On a router spindle's shaft this nut clamps the front bearings' inner rings, and during a tool change it also stops the shaft after 0.2 mm of forward travel, so that up to 5.6 kN of release force bypasses the bearing balls. Measured rearward from the last inner ring, which is 60 mm across, the shaft has an M50x1.5 thread from 1.5 to 20 mm and the rotor begins at 23 mm; a fixed ring nut with a 73.5 mm bore, chamfered 0.3 mm at its ends, surrounds the shaft, its rear face at 16 mm broken by four 6 mm slots, inside a nose threaded M82x1.5. The shaft turns at up to 26,000 rpm, and 300 nuts are needed a year.

One piece does both jobs: its front face clamps the bearings and a collar at its rear catches the shaft. It is turned from 42CrMo4, with ground faces, because a clamping face out of square would bend the shaft.

The collar's front face lies 16.2 mm behind the bearing, so it runs 0.2 mm clear of the ring nut and lands on it when the shaft is pushed forward. At 79 mm across it overlaps the ring nut on about 530 mm², which gives 5,600 / 530 = 11 MPa. It still passes inside the nose's thread, about 80.4 mm at the crests.

The front face is only 60 mm across, so it touches the inner ring alone. From there a cone widens to the 70 mm body, which clears the ring nut's bore by 1.75 mm all round.

The nut is 21 mm long and ends 2 mm before the rotor. Four 4 mm holes in the rear face take a pin spanner, since the nose leaves no room for one round the outside. The thread is set in thread locker, which keeps the nut from working loose.

CAD program (build123d, mm):

```python
"""Front lock nut."""

from collections import namedtuple
from math import cos, radians, sin
from build123d import *

Bearing = namedtuple("Bearing", "bore od width ball balls")
FRONT = Bearing(50, 80, 16, 7.9, 21)
RING_L = 16
FRONT_NUT_L = 21
LIFT = 0.2  # in a tool change the shaft gives way so far, then its front nut bears on the ring nut and spares the balls
Holes = namedtuple("Holes", "along places d depth counterbore tap pitch tap_depth ream", defaults=[None, 0, 0, 0, False])
FORE = (0, 0, -1)


def polar(r, angle, z=0):
    return r * cos(radians(angle)), r * sin(radians(angle)), z


def circle(r, count, z, start=0):
    return [polar(r, start + 360 * k / count, z) for k in range(count)]


def turned(outside, inside, mode=Mode.ADD):
    """Revolves two rows of corners, each (diameter, z) or (diameter, z, chamfer), front to rear; a negative chamfer is a radius."""
    corners = outside + inside[::-1]
    with BuildSketch(Plane.XZ) as section:
        Polygon(*[(d / 2, z) for d, z, *_ in corners], align=None)
        for d, z, *size in corners:
            if size:
                blunt = chamfer if size[0] > 0 else fillet
                blunt(section.vertices().sort_by_distance((d / 2, z))[0], abs(size[0]))
    revolve(section.sketch, Axis.Z, mode=mode)


def drill(features):
    for holes in features:
        with Locations(*[Plane(place, z_dir=-Vector(holes.along)) for place in holes.places]):
            Cylinder(holes.d / 2, holes.depth, align=BELOW, mode=Mode.SUBTRACT)
            for d, depth in filter(None, [holes.tap and (holes.tap, holes.tap_depth), holes.counterbore]):
                Cylinder(d / 2, depth, align=BELOW, mode=Mode.SUBTRACT)


BELOW = (Align.CENTER, Align.CENTER, Align.MAX)
FRONT_NUT_HOLES = [Holes(FORE, circle(30.5, 4, FRONT_NUT_L), 4, 5)]  # for a pin spanner

body, collar, stop = 70, FRONT.od - 1, RING_L + LIFT
with BuildPart() as nut:
    turned([(60, 0), (body, 5), (body, stop), (collar, stop), (collar, FRONT_NUT_L, 0.5)], [(FRONT.bore, 0), (FRONT.bore, FRONT_NUT_L)])
    drill(FRONT_NUT_HOLES)

result = nut.part
```
